Connects a 20 mm axle to a wheel. Datum: the hub's inboard face, where a seal sleeve (28 mm outside, 20.1 bore, edges broken by 0.8) presses on it.
- Axle: 19.98 mm, with a 6 x 6 x 25 key centred at 16 mm.
- Wheel rim: its back stands at 13 mm, its centre hole is 40.5 mm, and it is 8 mm thick in all. Four M8 x 20 bolts on a 70 mm circle hold it.
- Rim nuts: they stand 4 mm proud of the rim's back, from 53 mm radius outward.
- Cover plate: seated at 65 mm, held by three M3 screws at 16 mm radius that reach 5 mm in.
- Bearing housing: a 58 mm mouth, 1.5 mm inboard of the datum, which mud should be kept from.
- Loads: 60 N m peak torque; 25 kN of axial clamp between sleeve and cover plate.
- Quantity: 400 a year, for wet outdoor use.

Flange and nose do separate jobs. The flange is 13 mm thick, so the M8 bolts have 12 mm of thread, one and a half diameters, which aluminium needs. At 90 mm across it leaves 6 mm of metal outside the bolts and stays clear of the rim's nuts. It also covers the 58 mm housing mouth and slings mud outward.

The nose is 39.9 mm, so the rim slides over it with 0.3 mm a side, and it carries the cover plate at 65 mm. The M3 holes stay 1.6 mm clear of the keyway.

At 60 N m the key pushes with 6 kN on about 47 mm2, or 126 MPa, even if friction carries nothing. The sleeve presses at about 150 MPa. 6061-T6 yields near 275.

It is turned from bar, with nose and bore in one chucking, so that the nose centres the rim within its 0.3 mm of play. The keyway is broached right through. Anodising protects it outdoors.

CAD program (build123d, mm):

```python
"""Hub. z from the inboard face. The rim bolts to its flange and the wheel face to its nose."""

import math
from build123d import *

THIN = 1.9
THICK = 3.04
TRACK = 560
SHAFT_D = 20
KEY_W = 6
KEYWAY_TO = 12.8
WHEEL_PCD = 70
INNER_RIM_Y = (TRACK - THIN) / 2
HUB_D, HUB_T, HUB_NOSE_D, FACE_Y = 90, 13, 39.9, 328
HUB_Y = INNER_RIM_Y - THICK - HUB_T
FACE_SCREW_R = 16
FACE_SCREW_ANGLE = 85
FACE_TAPPED = 8


def turned(profile):
    """A solid of revolution about Z through (diameter, z) points."""
    with BuildPart() as part:
        with BuildSketch(Plane.XZ):
            Polygon(*[(d / 2, z) for d, z in profile], align=None)
        revolve(axis=Axis.Z)
    return part.part


def circle_of(d, count, start=0):
    return [(d / 2 * math.cos(a), d / 2 * math.sin(a)) for a in (math.radians(start + 360 * k / count) for k in range(count))]


def tapped_hole(d, core, thread, depth):
    """What a drill and a tap take away below z = 0."""
    return turned([(0, 0), (d, 0), (d, -thread), (core, -thread), (core, -depth), (0, -depth - 0.3 * core)])


length = FACE_Y - HUB_Y
with BuildPart() as hub:
    add(turned([(SHAFT_D + 1, 0), (HUB_D - 2, 0), (HUB_D, 1), (HUB_D, HUB_T - 1), (HUB_D - 2, HUB_T), (HUB_NOSE_D, HUB_T), (HUB_NOSE_D, length - 1),
                (HUB_NOSE_D - 2, length), (SHAFT_D + 1, length), (SHAFT_D, length - 0.5), (SHAFT_D, 0.5)]))
    Box(KEYWAY_TO, KEY_W, length, align=(Align.MIN, Align.CENTER, Align.MIN), mode=Mode.SUBTRACT)
    with Locations(*[(x, y, HUB_T) for x, y in circle_of(WHEEL_PCD, 4)]):
        Hole(8 / 2, HUB_T)
    with Locations(*[(x, y, length) for x, y in circle_of(2 * FACE_SCREW_R, 3, FACE_SCREW_ANGLE - 90)]):
        add(tapped_hole(3, 2.5, FACE_TAPPED, FACE_TAPPED + 2), mode=Mode.SUBTRACT)

result = hub.part
```
